Outer cover for one side of a lifting machine. x runs from the open end of the floor plate, y inwards from its edge, z up from the floor.

- Frame: outer face y = 2, top z = 698, from x = 195. At the rear a backing strip ends at x = 1459 and a cabinet starts at 1478.
- M5 threads in the face at x = 225 and 1155, z = 50, 345 and 645.
- On top, four screws that belong to another part stay in place: x = 224 and 1156, y = 52 and 72, heads 9.5 mm across.
- A control box stand (x 330 to 476, y 70 to 108) and its 8 mm cable (x = 375, y = 50) also stay when the cover comes off.
- The chain is oiled at x = 1274, z = 226, through an opening closed by a 64 mm rubber cap. Behind it, at y = 7, a fixed nip guard lets only an oil can's spout through.

It carries no load but knocks from trolleys. Damp hall; 30 a year.

One sheet of 1.5 mm DC01, laser-cut, folded once along the top and powder-coated, covers both side and top. It runs from x = 190 to 1460, over the frame's front edge and the backing strip, and starts 10 mm above the floor. The top flange reaches in to y = 95 and stiffens the long edge.

Removal decides the cut-outs. Six M5 screws in 6.5 mm holes hold the panel. The flange has 13 mm holes round the four screws that stay, so it lifts over their heads. A notch 152 mm wide for the stand opens at the flange's inner edge, and a 14 mm slot for the cable opens into the notch. The panel is lifted a few millimetres and drawn outwards, with the box still wired.

A 64 mm hole at the oiling point takes the rubber cap. The sheet round it stays whole, because it guards the running chain. A hatch of 288 x 497 mm, outlined by slits, would have none of the six screws in it and would hang on five bridges 7 to 18.5 mm wide, about 50 mm of sheet in all. A knock from a trolley could bend or tear them and lay the chain open. The capped hole is enough for oiling, and for other work the whole panel comes off.

CAD program (FreeCAD, mm):

```python
"""Near panel."""

import math
import FreeCAD as App
import Part
from FreeCAD import Vector

FRAME_Y, FRAME_TOP = 2, 698
MID_X = 690
POST_OFF = 465
POST_X = (MID_X - POST_OFF, MID_X + POST_OFF)
PLATE_4 = 4
CLEAR = {4: 4.5, 5: 5.5, 6: 6.6, 8: 9, 10: 11, 12: 13.5, 16: 17.5}
RELIEF = 3
COLUMN_OFF = 481
LEAD_HOLE = 14
CAP_LUG = (49, 30)
CAP_SCREW_ROOM = 13
CAP_LUG_X = (MID_X - COLUMN_OFF + CAP_LUG[1] / 2, MID_X + COLUMN_OFF - CAP_LUG[1] / 2)
CAP_SCREW_Y = (52, 72)
COVER_T, COVER_LOW, PANEL_X, PANEL_FLANGE = 1.5, 10, (190, 1460), 95
COVER_SCREW_Z = (50, 345, 645)
ACCESS_D, ACCESS_AT = 64, (1274, 226)
BOX = (150, 84, 185)
BOX_AT = (403, 58, 840)
BOX_LID = 4
BOX_GLAND = (-28, -8)
STAND_Y = BOX_AT[1] + BOX[1] / 2 + BOX_LID
STAND_FOOT = 38
STAND_W = 146
STAND_TOE = STAND_Y + PLATE_4 - STAND_FOOT
BOX_LEAD_AT = (BOX_AT[0] + BOX_GLAND[0], BOX_AT[1] + BOX_GLAND[1])
PZ = Vector(0, 0, 1)
NY = Vector(0, -1, 0)


def holes(shape, d, depth, axis, places):
    """Round holes through a sheet that lies within depth of places, along axis."""
    for p in places:
        shape = shape.cut(Part.makeCylinder(d / 2, 3 * depth, p - axis * depth, axis))
    return shape


def slot(d, x, y0, y1, z, depth):
    """A slot along y with round ends about y0 and y1."""
    r = d / 2
    a, b = Vector(x - r, y0, z), Vector(x + r, y0, z)
    c, e = Vector(x + r, y1, z), Vector(x - r, y1, z)
    wire = Part.Wire([
        Part.Arc(a, Vector(x, y0 - r, z), b).toShape(),
        Part.LineSegment(b, c).toShape(),
        Part.Arc(c, Vector(x, y1 + r, z), e).toShape(),
        Part.LineSegment(e, a).toShape(),
    ])
    return Part.Face(wire).extrude(Vector(0, 0, depth))


def bent_section(x, t, r):
    """The section of a sheet t thick, bent with the inside radius r."""
    y, z = FRAME_Y + r, FRAME_TOP - r  # centre of the bend
    k = math.sqrt(0.5)
    p = [Vector(x, *q) for q in (
        (FRAME_Y - t, COVER_LOW),
        (FRAME_Y - t, z),
        (y, FRAME_TOP + t),
        (PANEL_FLANGE, FRAME_TOP + t),
        (PANEL_FLANGE, FRAME_TOP),
        (y, FRAME_TOP),
        (FRAME_Y, z),
        (FRAME_Y, COVER_LOW),
    )]
    outer = Vector(x, y - (r + t) * k, z + (r + t) * k)
    inner = Vector(x, y - r * k, z + r * k)
    return Part.Face(Part.Wire([
        Part.LineSegment(p[0], p[1]).toShape(),
        Part.Arc(p[1], outer, p[2]).toShape(),
        Part.LineSegment(p[2], p[3]).toShape(),
        Part.LineSegment(p[3], p[4]).toShape(),
        Part.LineSegment(p[4], p[5]).toShape(),
        Part.Arc(p[5], inner, p[6]).toShape(),
        Part.LineSegment(p[6], p[7]).toShape(),
        Part.LineSegment(p[7], p[0]).toShape(),
    ]))


panel = bent_section(PANEL_X[0], COVER_T, COVER_T).extrude(Vector(PANEL_X[1] - PANEL_X[0], 0, 0))
panel = holes(panel, CLEAR[5] + 1, COVER_T, NY, [Vector(x, FRAME_Y, z) for x in POST_X for z in COVER_SCREW_Z])
panel = holes(panel, CAP_SCREW_ROOM, COVER_T, PZ, [Vector(x, y, FRAME_TOP) for x in CAP_LUG_X for y in CAP_SCREW_Y])  # it lifts off over the four screws that stay in place
panel = holes(panel, ACCESS_D, COVER_T, NY, [Vector(ACCESS_AT[0], FRAME_Y, ACCESS_AT[1])])  # the chain is oiled here, through the nip guard

# it comes off with the button box's stand and cable left in place
panel = panel.cut(slot(LEAD_HOLE, BOX_LEAD_AT[0], BOX_LEAD_AT[1], PANEL_FLANGE, FRAME_TOP, COVER_T))
window = Part.makeBox(
    STAND_W + 2 * RELIEF, STAND_Y - STAND_TOE + RELIEF, COVER_T,
    Vector(BOX_AT[0] - STAND_W / 2 - RELIEF, STAND_TOE - RELIEF, FRAME_TOP),
)
upright = [e for e in window.Edges if e.BoundBox.XLength < 0.01 and e.BoundBox.YLength < 0.01]
panel = panel.cut(window.makeFillet(RELIEF, upright))

result = panel.removeSplitter()
Part.show(result)
```
